On the side of a welding robot's elbow, a motor and its leads lie in an open room that needs a removable lid, proof against dust, splashes and hot spatter (IP54). The room's rim is flat, 136 × 154 mm with 42 mm corners, and from its centre has M4 threads at (63, 28), (63, −28), (−63, 30), (18, 72), (−28, 72) and (18, −72); the motor ends 19 mm below the rim. The lid also has to offer a spare cable way for a 40 mm blanking plug, which leaves at 45° towards −x and −y with its mouth centred on (−81, −79), 26 mm above the rim; we need 400 a year.

Spatter rules out a plastic lid, and the slanting cable way would make a sheet-metal one a welding job. A sand casting in A356 gives dome and spout in one piece, with only the seam to mill, the holes to drill and the screws' seats to spot-face.

The lid is 52 high with 4 mm walls. Its outer edge is rounded to R40 and the inside follows with R36, so the metal fills an even wall and spatter finds no ledge on top. The spout is 48 mm outside and 40 inside, for the plug. At 26 mm up, its lower side still clears the milled seam by 2 mm.

The six screws stand in notches 11 mm wide, cut down through the dome's edge. Each leaves a foot 4 mm thick under the head. Short M4 screws are then enough, a straight key reaches them, and no flange sticks out beyond the rim. Bosses inside close the notches off from the room. The milled seam goes on with liquid gasket, also round each screw, as bare metal on metal would not keep out dust and splashes.

The part in build123d (millimetres):

```python
"""Dome cover, drawn where it sits on the elbow: the rim's centre is at (152, -126, 184), the brief's y is Z here, and up from the rim is -Y."""

from functools import cache
from math import acos, atan2, cos, degrees, hypot, radians, sin, tan
from typing import NamedTuple
from build123d import *

PITCH = {3: 0.5, 4: 0.7, 5: 0.8, 6: 1.0, 8: 1.25, 10: 1.5, 12: 1.75}
CLEAR = {3: 3.4, 4: 4.5, 5: 5.5, 6: 6.6, 8: 9, 10: 11, 12: 13.5}
LEAD_IN = 0.5
FIT, WIDE_FIT = 0.04, 0.1  # what comes off a spigot that enters an H7 seat, and off a reducer's pilot
X = Vector(1, 0, 0)
Y = Vector(0, 1, 0)


def polar(r, angle):
    return r * cos(radians(angle)), r * sin(radians(angle))


def ring(pcd, count, start=0):
    return [polar(pcd / 2, start + 360 * k / count) for k in range(count)]


def corners(a, b):
    return [(a, b), (-a, b), (-a, -b), (a, -b)]


def shifted(points, u, v):
    return [(p[0] + u, p[1] + v, *p[2:]) for p in points]


class Dowel(NamedTuple):
    """A diamond pin that clocks a face; half of it lies on each side. Its head has the same play as the pilot beside it."""
    d: float
    length: float
    at: tuple
    play: float = FIT


class Cycloid(NamedTuple):
    """A two-stage cycloidal reducer. Heights count from its output face toward the motor."""
    carrier: float
    case: float
    flange: float
    pilot: float
    flange_from: float
    flange_to: float
    length: float
    case_holes: list
    case_screw: int
    output_holes: list
    output_screw: int
    planets: list
    hub: float  # of the input gear, where the lip seal runs
    seal: float
    motor_at: float
    ratio: int
    output_dowel: Dowel
    case_dowel: Dowel


CLUSTERS = [polar(r, a + b) for a in (60, 180, 300) for r, b in ((70, -17), (70, 0), (70, 17), (49.5, 0))]
ROWS = [(s * u, v) for s in (1, -1) for u, v in ((31, -20), (34, 0), (31, 20))]
RV110 = Cycloid(168, 192, 250, 182, 55, 75, 95, ring(226, 12), 8, CLUSTERS, 12, ring(84, 3), 40, 55, 121, 111, Dowel(10, 24, polar(70, 28)), Dowel(8, 24, polar(113, -45), WIDE_FIT))
RV25 = Cycloid(100, 120, 148, 118, 27, 45, 63, ring(134, 16, 11.25), 5, ROWS, 10, ring(52, 2, 90), 32, 45, 141, 121, Dowel(8, 20, polar(41, 58)), Dowel(5, 20, polar(67, 0), WIDE_FIT))
DOME_AT, DOME_SIZE, DOME_CORNER, DOME_SEAM, DOME_TOP, DOME_WALL = (152, 184), (136, 154), 42, -126, -178, 4
DOME_NOTCHES = shifted([(63, 28, 0), (63, -28, 0), (-63, 30, 180), (18, 72, 90), (-28, 72, 90), (18, -72, 270)], *DOME_AT)
DOME_SCREWS = [p[:2] for p in DOME_NOTCHES]
SPOUT_Y, SPOUT_END, SPOUT_D = -152, (71, 105), 48


def at_y(y):
    """Points on it are (x, z)."""
    return Plane((0, y, 0), x_dir=X, z_dir=-Y)


def on(plane, points):
    return [plane.from_local_coords((u, v, 0)) for u, v in points]


def outline(plane, points):
    """A closed sketch through points (u, v); (u, v, r) rounds that corner."""
    turns = []
    for before, p, after in zip(points[-1:] + points[:-1], points, points[1:] + points[:1]):
        here = Vector(p[0], p[1])
        a, b = (Vector(before[0], before[1]) - here).normalized(), (Vector(after[0], after[1]) - here).normalized()
        r, half = p[2] if len(p) > 2 else 0, acos(max(-1, min(1, a.dot(b)))) / 2
        turns.append([here + a * (r / tan(half)), here + (a + b).normalized() * (r / sin(half) - r), here + b * (r / tan(half))] if r else [here])
    edges = []
    for turn, following in zip(turns, turns[1:] + turns[:1]):
        if len(turn) > 1:
            edges.append(Edge.make_three_point_arc(*turn))
        if (following[0] - turn[-1]).length > 1e-6:
            edges.append(Edge.make_line(turn[-1], following[0]))
    return plane * Face(Wire(edges))


def panel(plane, width, height, r=0, at=(0, 0)):
    return outline(plane, [(u + at[0], v + at[1], r) for u, v in corners(width / 2, height / 2)])


def disc(plane, d, at=(0, 0), bore=0):
    circles = [Wire.make_circle(size / 2, Plane((*at, 0))) for size in (d, bore) if size]
    return plane * Face(circles[0], circles[1:])


def lobes(plane, a, ra, b, rb):
    """Two circles and their tangents: a belt's line, or a slot."""
    way, wrap = degrees(atan2(b[1] - a[1], b[0] - a[0])), degrees(acos((ra - rb) / hypot(b[0] - a[0], b[1] - a[1])))
    first = [Vector(*a) + Vector(*polar(ra, way + t)) for t in (wrap, 180, -wrap)]
    second = [Vector(*b) + Vector(*polar(rb, way + t)) for t in (-wrap, 0, wrap)]
    return plane * Face(Wire([Edge.make_three_point_arc(*first), Edge.make_line(first[2], second[0]), Edge.make_three_point_arc(*second), Edge.make_line(second[2], first[0])]))


def notches(plane, width, spots):
    """Round-ended notches (u, v, the way it opens) in a cover's edge."""
    return [lobes(plane, (u, v), width / 2, (u + polar(12, way)[0], v + polar(12, way)[1]), width / 2) for u, v, way in spots]


def turned(points, plane=Plane.XY):
    """Half section of a round piece about the plane's normal: points (diameter, height) or (diameter, height, radius)."""
    return outline(Plane(plane.origin, x_dir=plane.x_dir, z_dir=-plane.y_dir), [(p[0] / 2, *p[1:]) for p in points])


def rounded(face, amount, way, r, ends=(0, 1)):
    """An extrusion with the edges of its start (0) and end (1) rounded."""
    solid = Solid.extrude(face, way * amount)
    levels = [face.center().dot(way) + amount * end for end in ends]
    return solid.fillet(r, [e for e in solid.edges() if any(all(abs((e @ t).dot(way) - level) < 1e-4 for t in (0, 0.4, 1)) for level in levels)])


class Holes(NamedTuple):
    """Like holes that start at spots and go along way. head: a counterbore (diameter, height) above the spot."""
    kind: str  # drilled, reamed, bored (flat floor), seat (H7, with a lead-in), dowel (reamed, blind), tapped (blind) or threaded (through)
    spots: list
    way: Vector
    d: float
    depth: float
    head: tuple = ()
    cored: float = 0  # what the casting or an earlier hole leaves open
    sink: float = 0  # diameter of a countersink of 90 degrees

    @property
    def drill_depth(self):
        return self.depth + 3 * PITCH[self.d] if self.kind == "tapped" else self.depth + (self.kind == "dowel")

    @property
    def lead_in(self):
        """The large seats take O-rings."""
        return 2 * LEAD_IN if RV25.pilot <= self.d <= RV110.pilot else LEAD_IN

    def section(self):
        d, depth = self.d, self.depth
        top = [(0, -self.head[1]), (self.head[0], -self.head[1]), (self.head[0], 0), (d, 0)] if self.head else [(0, 0), (d, 0)]
        if self.kind == "seat":
            top = [(0, 0), (d + 2 * self.lead_in, 0), (d, self.lead_in)]
        if self.sink:
            top = [(0, 0), (self.sink, 0), (d, (self.sink - d) / 2)]
        if self.kind in ("tapped", "dowel"):
            core = d - (PITCH[d] if self.kind == "tapped" else 0.2)
            return top + [(d, depth), (core, depth), (core, self.drill_depth), (0, self.drill_depth + core / 2 * tan(radians(20)))]
        return top + [(d, depth), (0, depth)]

    def seats(self, lift=0):
        """Where the screws stand: the head on the spot, or lift above it."""
        return [Location(Plane(p - self.way * lift, z_dir=-self.way)) for p in self.spots]

    def threads(self):
        return [{"male": False, "d": self.d, "pitch": PITCH[self.d], "from": list(p), "to": list(p + self.way * self.depth)} for p in self.spots]


def drill(*groups):
    for holes in groups:
        tool = Solid.revolve(turned(holes.section()), 360, Axis.Z)
        add([tool.moved(Location(Plane(p, z_dir=holes.way))) for p in holes.spots], mode=Mode.SUBTRACT)


SPOUT = Plane((SPOUT_END[0], SPOUT_Y, SPOUT_END[1]), z_dir=(1, 0, 1))
DOME_FIXING = Holes("drilled", on(at_y(DOME_SEAM - 4), DOME_SCREWS), Y, CLEAR[4], 4, (8, 1))


@cache
def dome_casting():
    inside = [size - 2 * DOME_WALL for size in DOME_SIZE]
    with BuildPart() as bosses:
        extrude(notches(at_y(DOME_SEAM + 2), 19, DOME_NOTCHES), 56, -Y)
    with BuildPart() as room:
        add(rounded(panel(at_y(DOME_SEAM + 1), *inside, DOME_CORNER - DOME_WALL, DOME_AT), DOME_SEAM - DOME_TOP - DOME_WALL + 1, -Y, 36, [1]))
        add(bosses.part, mode=Mode.SUBTRACT)
    with BuildPart() as part:
        add(rounded(panel(at_y(DOME_SEAM), *DOME_SIZE, DOME_CORNER, DOME_AT), DOME_SEAM - DOME_TOP, -Y, 40, [1]))
        extrude(disc(SPOUT, SPOUT_D), 75)
        fillet(part.edges(Select.NEW), 2)
        add(room.part, mode=Mode.SUBTRACT)
        extrude(disc(SPOUT, SPOUT_D - 2 * DOME_WALL), 80, mode=Mode.SUBTRACT)
        extrude(notches(at_y(DOME_SEAM - 5), 11, DOME_NOTCHES), 50, -Y, mode=Mode.SUBTRACT)
    return part.part


with BuildPart() as part:
    add(dome_casting())
    drill(DOME_FIXING)

result = part.part
```
